A ball nut pulls a vehicle's lift by a steel slide plate, 9.5 mm thick and 90 mm long in the direction of pull. The plate alone twists too much. This part stiffens it from below.

Datum: midpoint between the nut bracket's dowels, on the plate's underside.

- Pull: 11 kN, 37 mm above the datum. The rail carriages at the plate's sides take up its moment.
- The nut may tilt by 1 mrad at most.
- The nut bracket is 76 mm wide. Its M8 screws come from below, 29 mm to each side and 16 mm before and behind. Its 10 mm dowels, 29 mm to each side, are located by the plate.
- Room: 27 mm down, 28 forward, 43 back, and 128 to each side, where the rail carriages begin.
- 1,500 a year.

The pull acts above the plate and its moment is held at the sides, so the plate between bracket and carriages is twisted. Stiffness against twist grows with the cube of depth, and the room below allows 27 mm. A 25 mm block of S355 welded under the plate makes a section about 34 mm deep.

Each side then carries 11,000 × 45 / 2 = 250 Nm over 87 mm, and twists by about 0.5 mrad. The plate alone would twist by about 8 mrad.

The block is 250 mm long, which leaves 3 mm to each carriage, and 66 mm wide, placed to clear the parts before and behind it. It is laser-cut. The four M8 screws are countersunk, because only 2 mm remains below. The dowel holes are 11 mm, so that the plate's own holes locate the 10 mm dowels.

CAD program (CadQuery, mm):

```python
"""Crosshead. Welded under the slide plate from carriage to carriage: the screw's 11 kN tilt the nut by about 0.5 mrad.

y points forward and z up; z = 0 is the block's underside, and the brief's datum lies at (0, 107.7, 25).
"""

import math
import cadquery as cq

CLEAR = {3: 3.4, 4: 4.5, 5: 5.5, 6: 6.6, 8: 9}
DOWEL_D = 10
STROKE = 60
LINK_L = 140
LINK_ANGLE = 30
LINK_RUN, LINK_RISE = LINK_L * math.cos(math.radians(LINK_ANGLE)), LINK_L * math.sin(math.radians(LINK_ANGLE))
TRAVEL = LINK_RUN - math.sqrt(LINK_L**2 - (LINK_RISE + STROKE) ** 2)
CROSSHEAD_L, CROSSHEAD_YS, CROSSHEAD_T = 250, (68, 134), 25
NUT_BRACKET_L = 56
THRUST_Y = 256
THRUST_L = 48
NUT_Y = THRUST_Y - THRUST_L - TRAVEL - NUT_BRACKET_L  # the nut bracket meets the thrust housing at the top of the stroke

result = (
    cq.Workplane("XY", origin=(0, sum(CROSSHEAD_YS) / 2, 0))
    .box(CROSSHEAD_L, CROSSHEAD_YS[1] - CROSSHEAD_YS[0], CROSSHEAD_T, centered=(True, True, False))
    .edges("|Z")
    .fillet(3)
    .faces("<Z")
    .workplane(origin=(0, NUT_Y + 25, 0))
    .rarray(2 * 29, 1, 2, 1)
    .hole(DOWEL_D + 1)
    # Seats for ISO 10642 heads.
    .rarray(2 * 29, 2 * 16, 2, 2)
    .cskHole(CLEAR[8], 2 * 1.12 * 8, 90)
)
```
